This nut runs on a stainless M6 × 1 screw and swings a drone's leg up and down. Two a year.

Take the screw's axis as the middle. To either side stands a 5 mm thick fork of the leg's lever, inner face at 17.7 mm, with an 8.3 mm slot. Beyond it is a fixed 3 mm plate, from 24 to 27 mm, with an 8.3 mm slot along the screw. Your part must engage both slots on both sides: the forks take the push, and the plates guide the nut and keep it from turning.

In a hard landing the forks press on the nut with 6.3 kN along the screw and 2.9 kN across it, half on each side; the plates take the cross force. Travel is 42 mm, a few times per flight, with little grease and some dust.

Brass on stainless steel runs without seizing when grease is scarce, and C360 turns and taps cleanly, so the nut is brass throughout.

It is a round bar lying across the screw: a body 18 mm in diameter and 34.6 mm long, which leaves 0.8 mm in all between the forks, and an 8 mm pin at each end. The pins reach 28 mm from the middle, 1 mm past the plates.

Each pin is loaded close to its shoulder, the fork's middle being only 2.9 mm from the body. With the plate's reaction further out, the landing gives about 12 N m, or 240 MPa in an 8 mm pin. That asks for half-hard bar, not annealed. The M6 thread crosses the whole 18 mm body. Eighteen turns share 6.3 kN at roughly 38 MPa, which the brass bears standing still. The nut travels only in flight, when the leg's weight, acting far out from the pivot, puts roughly 0.1 kN on it. That is under 1 MPa in the thread, so wear stays slow. Pins and body are turned first, then the bar is cross-drilled and tapped.

The model, in CadQuery:

```python
"""Trunnion nut. Its pins pass through the forks of the leg's lever and run in the slots of the fixed plates."""

import cadquery as cq

METAL_T = 3
LEAD_IN = 0.5
RETRACT_BAY = 48
NUT_D = 18
NUT_W = 34.6
TRUNNION_D = 8
LEAD_D = 6

TRUNNION_END = RETRACT_BAY / 2 + METAL_T + 1

body, pin = NUT_D / 2, TRUNNION_D / 2
half = [(pin - LEAD_IN, TRUNNION_END), (pin, TRUNNION_END - LEAD_IN), (pin, NUT_W / 2), (body, NUT_W / 2)]

result = (
    cq.Workplane("XZ")
    .polyline([(0, TRUNNION_END), *half, *[(r, -z) for r, z in reversed(half)], (0, -TRUNNION_END)])
    .close()
    .revolve(360, (0, 0, 0), (0, 1, 0))
    .cut(cq.Workplane("YZ").circle(LEAD_D / 2).extrude(body, both=True))  # M6
)
```
